- Peels the slack side of a hoist's load chain off its wheel, so that no link is carried round and jams.
- Datum: wheel axis, y up.
- The wheel has a groove in its middle, 13 mm wide, with a floor 47 mm in diameter. It turns both ways at up to 22 rpm.
- Chain 11.2 x 34, 37 mm wide, hangs on both sides. The upright links' inner edges come as near as 20.2 mm to the vertical centre line.
- It stands on a flat guide plate at y -103, which has two 6.6 mm holes at x -9 and 9 for screws from below.
- Steel links slide on it, lightly oiled and gritty.
- 3,000 a year.

The part has to stand in a 13 mm groove between two runs of chain, so it is a plate 12 mm thick, with half a millimetre free on each side. It is 37.9 mm wide, which leaves 1.3 mm to the links at their closest.

Its top is cut to a radius of 24.5 mm, 1 mm clear of the groove's floor. The arc leaves a pointed horn on each side, reaching about 47 degrees up from the bottom. A link that sticks in its pocket meets the horn's outer flank and is led off downward. Both sides are alike, since the wheel turns both ways.

A flat profile like this is laser-cut. C45, hardened and tempered, resists the rubbing links. Rolled 12 mm plate can come most of a millimetre too thick, which would use up the play in the groove, so after hardening the faces are ground to 12 mm at most. The foot has two M6 threads, cut into the plate's edge and 19 mm deep.

The part in build123d (millimetres):

```python
"""Stripper."""

import math
from build123d import *

WIRE = 11.2
PITCH = 34
LINK_W = 37
WHEEL_R = 44.85
GROOVE_D = 47
SWING = WHEEL_R - math.sqrt(WHEEL_R ** 2 - ((PITCH + WIRE) / 2) ** 2)  # each pocket draws the hanging chain in by this much
MOUTH_THREAD = 18


def mirrored(side, x=1, y=1):
    """A closed outline from one of its sides; -1 names the coordinate that changes sign."""
    return [*side, *((x * u, y * v) for u, v in reversed(side))]


GUIDE_FOOT = -103
CHAIN_ROOM = 1.3
STRIPPER_SCREWS = (-9, 9)
STRIPPER_T = 12
STRIPPER_NOSE = (-24, -13)


def rod(d, z0, z1, at=((0, 0),), mode=Mode.ADD):
    with Locations(*[(x, y, (z0 + z1) / 2) for x, y in at]):
        Cylinder(d / 2, abs(z1 - z0), mode=mode)


def bore(d, z0, z1, at=((0, 0),)):
    rod(d, z0, z1, at, Mode.SUBTRACT)


def drill(d, depth, way, starts, mode=Mode.SUBTRACT):
    with Locations(*[Plane(start, z_dir=way).location for start in starts]):
        Cylinder(d / 2, depth, align=(Align.CENTER, Align.CENTER, Align.MIN), mode=mode)


def across(size, middle=0):
    return (middle - size / 2, middle + size / 2)


def outline(points, r=0, plane=Plane.XY):
    with BuildSketch(plane) as sketch:
        with BuildLine():
            Polyline(*points, close=True)
        make_face()
        if r:
            fillet(sketch.vertices(), r)
    return sketch.sketch


half = WHEEL_R - SWING - LINK_W / 2 - CHAIN_ROOM
with BuildPart() as stripper:
    extrude(outline(mirrored([(half, GUIDE_FOOT), (half, STRIPPER_NOSE[0]), (half - 1.5, STRIPPER_NOSE[1])], x=-1)), STRIPPER_T / 2, both=True)
    bore(GROOVE_D + 2, *across(STRIPPER_T))
    drill(6, MOUTH_THREAD + 1, (0, 1, 0), [(x, GUIDE_FOOT, 0) for x in STRIPPER_SCREWS])

result = stripper.part
```
